Under the sliding grill of a doner machine the base frame is open, and crumbs and fat would fall on the bench. Design the sheet that covers the opening.

Datum: x = 0 at the face of the cabinet on the left, y = 0 at the frame's front face.
- Two 30 mm wide cross tubes lie at y = 0 to 30 and y = 255 to 285. A side rail lies at x = 350 to 380. Their tops are level.
- Four posts, 30 mm square and 120 mm high, are already welded on the cross tubes, centred at x = 94 and 336, y = 15 and 270.
- The sheet is fitted after the posts, from above.
- It carries only drips and a wiping hand. Small gaps at the posts are accepted.
- 150 a year.

Because the posts already stand, the sheet must drop over them. I make it a flat laser-cut blank of 304 stainless, 1.2 mm thick, 375 × 279 mm. It laps the two cross tubes and the side rail by 27 mm, enough to spot weld, and stays 2 mm off the cabinet.

Four notches, 38 mm wide and open to the front or rear edge, pass the posts with 4 mm to spare on each side. That also clears the weld beads at their feet. The price is a 4 mm slit beside each post, just past the cross tube, where a drip can still get through. The 2 mm along the cabinet would be open too, for the 225 mm between the cross tubes, and there the brief accepts no gap. I close it with a bead of food-grade silicone once sheet and cabinet are in place and all welding is done.

With supports only 225 mm apart in depth and no real load, the sheet needs no bends. Its four outer corners are rounded to 3 mm for the wiping hand. So are the eight corners where the notches meet the front and rear edges, for left square they could cut that hand.

CAD program (build123d, mm):

```python
"""Drip sheet. Closes the chassis under the grill.

Here x = 0 lies 215 mm to the right of the cabinet's face; y is as in the brief, and z = 0 is the top of the tubes.
"""

from build123d import *

SKIN = 1.2
CAB_X = -455
CAB_W = 240
TUBE = 30
BAY_X1, BAY_Y0, BAY_Y1 = 165, 250, 535
BAY_D = BAY_Y1 - BAY_Y0
CARRIER_X = 140
CARRIER_T = 4
UPRIGHT_X = CARRIER_X - CARRIER_T - TUBE / 2
Z = Vector(0, 0, 1)
CUT = Mode.SUBTRACT


def across(axis, level):
    """The sketch plane across an axis."""
    return Plane.YZ.offset(level) if axis.X else Plane.XZ.offset(-level) if axis.Y else Plane.XY.offset(level)


def prism(sketch, axis, start, end, mode=Mode.ADD):
    """A sketch extruded along an axis."""
    extrude(across(axis, start) * sketch, amount=end - start, dir=axis, mode=mode)


def outline(points, r=0):
    """A polygon; a corner is rounded by its third number, or by r."""
    with BuildSketch() as sketch:
        with BuildLine():
            Polyline([p[:2] for p in points], close=True)
        make_face()
        for u, v, *own in points:
            if radius := (own or [r])[0]:
                fillet(sketch.vertices().sort_by_distance((u, v, 0))[0], radius)
    return sketch.sketch


def rectangle(u0, u1, v0, v1, r=0):
    return outline([(u0, v0), (u1, v0), (u1, v1), (u0, v1)], r)


with BuildPart() as sheet:
    # the 2 mm left along the cabinet are closed with food-grade silicone after welding
    prism(rectangle(CAB_X + CAB_W + 2, BAY_X1 - 3, 3, BAY_D - 3), Z, 0, SKIN)
    for x in (-UPRIGHT_X, UPRIGHT_X):
        for y0, y1 in ((-5, TUBE + 4), (BAY_D - TUBE - 4, BAY_D + 5)):
            prism(rectangle(x - TUBE / 2 - 4, x + TUBE / 2 + 4, y0, y1, 2), Z, 0, SKIN, CUT)
    corners = sheet.edges().filter_by(Axis.Z).group_by(Axis.Y)
    fillet(corners[0] + corners[-1], 3)  # all twelve on the front and rear edges, for the wiping hand

result = sheet.part
```
